We need the plate that carries the lower ends of five gear arbors in a ship's log register. Measure x from the centre line and y forward from the frame's aft shoulder, in mm.

The arbors have 2.95 mm feet at (10.6, 21.3), (0, 40), (0, 61.5), (0, 93.85) and (0, 126.2). An idler stud with a 4.04 mm knurled shank is pressed in from below at (0, 77.05). The plate lies on two frame pads, with M4 screws at (-6, 50) and (-6, 133), and 3 mm dowels at (6, 50) and (6, 133). The arbors' shoulders stand 2.05 mm above the pads and need 0.1 to 0.2 mm of float there.

The trough leaves 33 mm of width, from y 12 to 157. The plate feels the side push of gear teeth, and a push from above when a pointer is pressed on its arbor by hand. Salt spray gets in, and oil. The whole register is over its mass limit, so save what you can. 600 a year.

What matters here is the place of the holes, so the outline can be cheap and the holes must be good. I laser cut the plate from 1.9 mm brass sheet, which leaves 0.15 mm under the arbors' shoulders, then drill and ream the holes in a jig.

The arbor holes are 3.00 mm, 0.05 mm over the feet. The aft dowel hole is 3.03 mm and locates the plate. The forward one is 3.2 mm, since it only has to aim the plate and should not fight the first over 83 mm. The screw holes are 4.5 mm, so the screws clamp and don't locate.

The plate is 30 mm wide and 136 mm long. Four windows, 22 mm wide, sit between the holes and leave 4 mm rails at the sides. They take out about 45 x 22 x 1.9 mm³ of brass, or 16 g.

The part in FreeCAD (millimetres):

```python
"""Lower plate."""

import FreeCAD as App
import Part
from FreeCAD import Vector
from math import sqrt

SHEET = 1.9
SCREW_CLEAR = 4.5  # ISO 273, medium
PIN = 3
PADS_Y = (50, 133)
PAD_HOLE_X = 6
LOWER_W, LOWER_Y = 30, (15, 151)
LOWER_WINDOWS_Y, LOWER_WINDOW_W = [(26, 35), (66, 72), (82, 89), (99, 122)], 22

WORM_WHEEL_MODULE, WORM_WHEEL_TEETH = 0.5, 30
WORM_PITCH_D = 6
WORM_SLACK = 0.1
SECOND_Y, FINE_CENTRES, IDLER_CENTRES, COUNT_CENTRES = 40, 21.5, 15.55, 16.8
HAND_SPACING = IDLER_CENTRES + COUNT_CENTRES
WORM_X = (WORM_PITCH_D + WORM_WHEEL_MODULE * WORM_WHEEL_TEETH) / 2 + WORM_SLACK
WORM_Y = SECOND_Y - sqrt(FINE_CENTRES**2 - WORM_X**2)
MILES_Y, TENS_Y, HUNDREDS_Y = (SECOND_Y + FINE_CENTRES + k * HAND_SPACING for k in range(3))
LOW_IDLER_Y = MILES_Y + IDLER_CENTRES
ARBORS = [(WORM_X, WORM_Y), *((0, y) for y in (SECOND_Y, MILES_Y, TENS_Y, HUNDREDS_Y))]
FOOT_D = 3
STUD_SEAT = 4
DOWEL_PLAY = 0.03, 0.2  # a plate's aft pin locates it, the forward one only aims
LOWER_PLATE_HOLES = [
    *((at, FOOT_D) for at in ARBORS),
    ((0, LOW_IDLER_Y), STUD_SEAT),
    *(((-PAD_HOLE_X, y), SCREW_CLEAR) for y in PADS_Y),
    *(((PAD_HOLE_X, y), PIN + play) for y, play in zip(PADS_Y, DOWEL_PLAY)),
]


def rounded_block(width, aft, fore):
    block = Part.makeBox(width, fore - aft, SHEET, Vector(-width / 2, aft, 0))
    upright = [e for e in block.Edges if abs(e.tangentAt(e.FirstParameter).z) > 0.9]
    return block.makeFillet(2, upright)


part = rounded_block(LOWER_W, *LOWER_Y)
for aft, fore in LOWER_WINDOWS_Y:
    part = part.cut(rounded_block(LOWER_WINDOW_W, aft, fore))
for at, d in LOWER_PLATE_HOLES:
    part = part.cut(Part.makeCylinder(d / 2, SHEET, Vector(*at, 0)))

result = part
Part.show(result)
```
